Between squeezes of a hand tube bender, the tube's springback pushes a toothed bar backward with 3 kN. This pawl holds it. Datum: the pawl's pin, 5.2 mm coiled steel; x runs back, z up.

- Body walls: 19.5 mm apart.
- Bar: 10 mm wide, underside at z = 10.5. Saw teeth of 2.5 mm pitch, 1.2 mm deep, steep flanks facing back, 30 degree ramps. The bar moves forward over the pawl.
- The steep flank is held at x = -20.3.
- Leaf spring: presses up with about 35 N at (-22.3, -8).
- Release: a cam of 14 mm radius on the lever touches the pawl at (-21.5, -5.2) and pushes 1.7 mm back and down at 45 degrees. The tooth must then be clear of the bar.
- Load must not throw the pawl out.
- Greased, on dusty sites. 4,000 a year.

With the tooth 20.3 mm ahead of the pin and about 11 mm above it, the bar's push turns the pawl upward, into the teeth. The lift is roughly 3,000 x 11/20.3 = 1.6 kN, so load holds it in and the leaf spring only has to follow the ramps.

A forward finger below the tooth carries a 45 degree face, square to the cam's push. The push acts about 19 mm from the pin, so 1.7 mm turns the pawl 5 degrees. The tooth drops 1.8 mm, from 0.87 mm deep to nearly 1 mm clear.

The pawl is 18 mm wide, which keeps it upright between the walls. The tooth has a 0.6 mm land. The ramp that stops the lift also wedges the tooth against the steep flank, with 1.6 x tan 30 = 0.9 kN on top of the bar's 3 kN. Across the bar's 10 mm and 0.87 mm of depth, 3.9 kN makes about 450 MPa, before friction takes its share; hardened 42CrMo4 bears that. I investment cast the profile in 42CrMo4 with rounded inside corners, drill the 5.4 mm pin hole, then harden and blacken it.

The part in CadQuery (millimetres):

```python
"""Holding pawl. About its pin, as it lies when fully seated."""

import math
import cadquery as cq

AXIS_Z = 18  # middle of the bar; this and HOLD_PIN are in the bender's coordinates, the pawl is drawn about its pin
BAR = 10
PITCH = 2.5
TOOTH_LAND = 0.4
RAMP = 30
TOOTH_H = (PITCH - TOOTH_LAND) * math.tan(math.radians(RAMP))
BAR_UNDER = AXIS_Z - BAR / 2
PIN_HOLE = 5.4
HOLD_PIN = cq.Vector(158.5, 0, 2.5)
PAWL_LAND = 0.6
PAWL_TIP_Z = BAR_UNDER + TOOTH_H - PAWL_LAND * math.tan(math.radians(RAMP))
HOLD_W = 18
HOLD_REACH = 20.3
HOLD_TIP = PAWL_TIP_Z - HOLD_PIN.z
HOLD = [(-HOLD_REACH, HOLD_TIP), (PAWL_LAND - HOLD_REACH, HOLD_TIP), (-17.5, 9.5, 1), (-7, 9.5, 6), (5.5, 3.5, 5), (5.5, -5.5, 5),
        (-24, -7.8, 0.5), (-15.5, 0.7, 3), (-15.5, 5.7, 3), (-HOLD_REACH, 8.9, 1)]  # tooth, hub, finger with its 45 degree face for the cam, mouth

pawl = (
    cq.Workplane("XZ", origin=(0, HOLD_W / 2, 0))
    .circle(PIN_HOLE / 2)
    .polyline([c[:2] for c in HOLD])
    .close()
    .extrude(HOLD_W)
)
for u, v, radius in (c for c in HOLD if len(c) > 2):
    pawl = pawl.edges("|Y").edges(cq.selectors.NearestToPointSelector((u, 0, v))).fillet(radius)

result = pawl
```
